The shaft of a 4,000 rpm servo motor. Stations run backward from the mounting face.

- Output: 14 mm diameter, tip at -30; key 5x5x20 in a 3 mm deep seat.
- Rubbing seal for a 15 mm shaft, from -2.5 to 4.5, fitted last from the front.
- Front bearing: bore 15, from 6 to 17, locked both ways with a DIN 471 ring in front.
- Rotor, fitted from behind: a 4 mm ring, bore 20, from 34.8; two cores, bore 20.1, from 38.8 to 89.6; another ring to 93.6. Each core has a tab 2.8 wide, reaching in to radius 8.8.
- Rear bearing: bore 12, from 120 to 130.
- Encoder hub: 1:10 taper, 9 mm at 137, closed at 149, drawn on by an M4 screw from behind.
- Loads: 225 N sideways at -25; 5.4 N m.
- 3,000 a year.

Everything slides on from one end or the other, so the diameters step up from both ends to one 24 mm collar. It stands just before station 34.8 and stops the rotor parts. I turn the shaft from C45, harden the seal's track and grind the seats.

The bearing seats are 0.01 mm oversize and the rotor seat is 20.05 mm, which grips the rings and leaves 0.05 mm for bonding the cores. The step from 14 to 15 mm is a short cone ending at -2, so it leads the seal on without cutting its lip.

The sharpest notch under load is the 14.3 mm ring groove. Bending there is 225 × 31 / 287 = 24 MPa; even tripled by the notch, C45 carries it.

The keyway is open at the tip and stops at -5. A 3 mm groove for the tabs is open at the rear. Behind the last bearing come the taper and an M4 thread 10 mm deep, with a 60° centre for machining.

CAD program (build123d, mm):

```python
"""Shaft. The keyway and the groove for the cores' tabs look along +x."""

from math import radians, tan
from build123d import *

LEAD = 0.5  # lead-in chamfer
EDGE = 0.3  # broken edge
PITCH = {2.5: 0.45, 3: 0.5, 4: 0.7, 6: 1}
ROTOR_FIT = 0.05
BEARING_FIT = 0.01
KEY_FIT = 0.03
PILOT_H = 3
SHAFT_D, SHAFT_OUT = 14, 30
KEY_W = 5
KEYWAY_DEPTH = 3
KEYWAY_L = 25
FRONT_BEARING, REAR_BEARING = (15, 35, 11), (12, 32, 10)  # 6202, 6201
FRONT_BEARING_Z, REAR_BEARING_Z = 6, 120
FRONT_BEARING_END = FRONT_BEARING_Z + FRONT_BEARING[2]
REAR_BEARING_END = REAR_BEARING_Z + REAR_BEARING[2]
CLIP_D = 14.3
CLIP_W = 1.1
LEDGE_Z = 136
SHEET = 0.35
SHEETS = 144
STACK_Z = 39
STACK = SHEET * SHEETS
STACK_MID = STACK_Z + STACK / 2
MAGNET_RINGS = 2
CORE_BORE = 20
MAGNET_L = 25
MAGNET_PLAY = 0.2
CORE_L = MAGNET_L + 2 * MAGNET_PLAY
CORE_Z = STACK_MID - MAGNET_RINGS * CORE_L / 2
TAB_GROOVE_W = 3
TAB_GROOVE_DEPTH = 1.5
RING_T = 4
COLLAR_D, COLLAR_T, FRONT_SHOULDER_D, REAR_SHOULDER_D = 24, 4, 19.5, 16.5
JOURNAL_Z, SHAFT_END = -PILOT_H, 148  # the journal's lead-in lies before the seal's track to DIN 3760
TAPER_D, TAPER, HUB_SCREW = 9, 0.1, 4
HUB_FRONT = 1
UP = (Align.CENTER, Align.CENTER, Align.MIN)
DOWN = (Align.CENTER, Align.CENTER, Align.MAX)
HUB_TAP = (HUB_SCREW, 10)


def half_section(points):
    """The (radius, z) outline of a round piece."""
    with BuildSketch(Plane.XZ) as sketch:
        Polygon(*points, align=None)
    return sketch.sketch


def drill_depth(size, depth):
    """Full-diameter depth of the tap drill under a blind thread."""
    return depth + 3 * PITCH[size]


def drilled(d, depth):
    """A blind hole with a 140 degree point, going down from z = 0."""
    with BuildPart() as hole:
        revolve(half_section([(0, 0), (d / 2, 0), (d / 2, -depth), (0, -depth - d / 2 / tan(radians(70)))]), Axis.Z)
    return hole.part


def tapped(size, depth):
    """A blind thread over its drilled hole, going down from z = 0."""
    with BuildPart() as hole:
        add(drilled(size - PITCH[size], drill_depth(size, depth)))
        Cylinder(size / 2, depth, align=DOWN)
    return hole.part


def tube(outer, inner, length):
    with BuildPart() as ring:
        Cylinder(outer / 2, length, align=UP)
        Cylinder(inner / 2, length, align=UP, mode=Mode.SUBTRACT)
    return ring.part


CORE_START, CORE_END = CORE_Z - RING_T, CORE_Z + MAGNET_RINGS * CORE_L + RING_T
JOURNAL_END = REAR_BEARING_END + 1


def step_up(d, z, way, size=LEAD):
    """The chamfered start of a diameter at z."""
    return [(d / 2 - size, z), (d / 2, z + way * size)]


def on_taper(z):
    return (TAPER_D - TAPER * (z - LEDGE_Z - HUB_FRONT)) / 2, z


SHAFT_FRONT = [*step_up(SHAFT_D, -SHAFT_OUT, 1), (SHAFT_D / 2, JOURNAL_Z), ((FRONT_BEARING[0] + BEARING_FIT) / 2, JOURNAL_Z + 1),
               ((FRONT_BEARING[0] + BEARING_FIT) / 2, FRONT_BEARING_END), *step_up(FRONT_SHOULDER_D, FRONT_BEARING_END, 1, EDGE),
               (FRONT_SHOULDER_D / 2, CORE_START - COLLAR_T), *step_up(COLLAR_D, CORE_START - COLLAR_T, 1, EDGE)]
SHAFT_TAPER = [(on_taper(SHAFT_END)[0] - EDGE, SHAFT_END), on_taper(SHAFT_END - EDGE), on_taper(JOURNAL_END)]
SHAFT_REAR = [*SHAFT_TAPER, *step_up(REAR_BEARING[0] + BEARING_FIT, JOURNAL_END, -1),
              ((REAR_BEARING[0] + BEARING_FIT) / 2, REAR_BEARING_Z), *step_up(REAR_SHOULDER_D, REAR_BEARING_Z, -1, EDGE),
              (REAR_SHOULDER_D / 2, CORE_END + 1), *step_up(CORE_BORE + ROTOR_FIT, CORE_END + 1, -1), ((CORE_BORE + ROTOR_FIT) / 2, CORE_START),
              *step_up(COLLAR_D, CORE_START, -1, EDGE)]
KEYWAY_W = KEY_W - KEY_FIT
TAB_GROOVE_START, TAB_GROOVE_FLOOR = CORE_Z - TAB_GROOVE_W, CORE_BORE / 2 - TAB_GROOVE_DEPTH
CENTRE_D = 4.6  # the 60 degree centre round the tapped end

with BuildPart() as shaft:
    revolve(half_section([(0, -SHAFT_OUT), *SHAFT_FRONT, *SHAFT_REAR[::-1], (0, SHAFT_END)]), Axis.Z)
    with Locations((0, 0, FRONT_BEARING_Z - CLIP_W)):
        add(tube(COLLAR_D, CLIP_D, CLIP_W), mode=Mode.SUBTRACT)
    with BuildSketch(Plane.YZ.offset(SHAFT_D / 2 - KEYWAY_DEPTH)):
        with Locations((0, -SHAFT_OUT)):
            SlotOverall(2 * KEYWAY_L, KEYWAY_W, rotation=90)
    extrude(amount=KEYWAY_DEPTH, mode=Mode.SUBTRACT)
    with BuildSketch(Plane.YZ.offset(TAB_GROOVE_FLOOR)):
        with Locations((0, CORE_END)):
            SlotOverall(2 * (CORE_END - TAB_GROOVE_START), TAB_GROOVE_W, rotation=90)
    extrude(amount=2 * TAB_GROOVE_DEPTH, mode=Mode.SUBTRACT)
    with Locations((0, 0, SHAFT_END)):
        add(tapped(*HUB_TAP), mode=Mode.SUBTRACT)
        Cone(0, CENTRE_D / 2, CENTRE_D / 2 / tan(radians(30)), align=DOWN, mode=Mode.SUBTRACT)

result = shaft.part
```
